The water tank slides forward into the back of our robot and has to lock by itself. A thumb pressing down frees it. Design the moving latch, which lives in a niche in the tank. Datum: the niche's floor (z 0), front wall (y 0, rearward positive) and middle.

The niche is 40 wide and 22.5 high; from y 4.9 on it is only 35.2 wide. The tank's round outside lies at y 8.5. A plate closes the niche's top as far as y 4.5, but for a slot 14.4 wide in the middle.

The body's rim hangs behind the latch: lower edge at z 24.5, inner face at y 6.4. A spring, 4 across, stands at y 2.5 on the floor. Fitted it is 14 long and pushes up with 2.5 N.

Somebody will lift the whole robot, 40 N, by its tank. Splashes are normal. 300,000 a year.

Locking by itself asks for a ramp, and release by thumb for a straight slide. Both fit in one ABS moulding.

The body is 39 wide and rests 2.5 above the niche's floor, which is its travel. Two hooks pass up through the slot to z 26.5, in front of the rim and 2.0 above its lower edge. Pressed down fully they clear it by 0.5. From z 24 up their front faces slope at about 29°, for the rim to push them down as the tank slides in.

A slope from the body's top edge, at 42°, would jam there. With a friction of 0.3 between dry plastics, each newton that pushes the hooks down would come with 1.6 N rearward, at z 24.5. The shoulders of the niche's narrow part back the thick part of the body only up to z 15.6, so it would tip, and friction at its guides would hold it with about 1.2 N. The body therefore has a rib 2 wide at each side edge, from y 2.2 to 4.5 and up to z 22.3, to bear on the shoulders. At 29° the rearward push is 1.0 N, and friction takes only about 0.5 N.

When the robot hangs by its tank, the rim pushes the hooks forward. The body then leans on the niche's front wall, 0.4 away, so the load bends only the short tips of the hooks and the body's 1.8 thick wall under them. It acts about 3 above the niche's wall: 40 × 3 = 120 N mm. Over the 13 that the hooks span, the thin wall sees 120 × 6 / (13 × 1.8²) = 17 MPa, and ABS yields at about 40.

The thumb pad is 34.4 wide and fits the narrow part of the niche; the wider body in front of it can't fall out. The closing plate stops it above. A pocket holds the spring, and two more keep the thick pad from sinking as it cools.

CAD program (CadQuery, mm):

```python
"""Tank latch, in the robot's coordinates: the niche's floor lies at z 40, its front wall at y 166."""

import cadquery as cq

DRAFT, STEP_DRAFT = 0.6, 1.2
SHELL_R = 174.5
SKIRT = 64.5
TANK_TOP = 62.5
TANK_LATCH_TRAVEL = 2.5


def prism(x0, x1, z0, z1, a, b, draft=DRAFT):
    """The rectangle carried from y a to y b, narrowing on the way."""
    return (
        cq.Workplane("XZ", origin=(0, a, 0))
        .moveTo((x0 + x1) / 2, (z0 + z1) / 2)
        .rect(x1 - x0, z1 - z0)
        .extrude(a - b, taper=draft)
    )


def both(body):
    """A body and its mirror image on the other side."""
    return body.mirror("YZ", union=True)


top = TANK_TOP - 0.05
p = prism(-19.5, 19.5, 40 + TANK_LATCH_TRAVEL, top, 166.4, 168.2, STEP_DRAFT)
p = p.union(prism(-19.4, 19.4, 40 + TANK_LATCH_TRAVEL + 0.1, 55.6, 168.2, 170.5, STEP_DRAFT))
p = p.union(both(prism(17.4, 19.4, 55, top - 0.15, 168.2, 170.5, STEP_DRAFT)))  # ribs that bear on the niche's shoulders, so that the body doesn't tip and jam

shell = cq.Workplane("XY", origin=(0, 0, 40)).circle(SHELL_R - 0.3).extrude(20)
p = p.union(prism(-17.2, 17.2, 40 + TANK_LATCH_TRAVEL + 0.2, 53, 170.5, 175).intersect(shell))

p = p.cut(prism(-2.3, 2.3, 39, 54, 166.4, 170.8))
p = p.cut(both(prism(4, 15.4, 44.2, 51.3, 166.4, 171.4)))

hook_profile = (
    cq.Workplane("YZ")
    .polyline([(166, 55), (173, 55), (173, SKIRT + 2), (170.9, SKIRT + 2), (166.4, SKIRT - 0.5), (166, SKIRT - 0.5)])
    .close()
    .extrude(8, both=True)
)
hooks = both(prism(3, 6.6, top - 2.5, 70, 166.4, 171.9).intersect(hook_profile))
p = p.union(hooks)

result = p
```
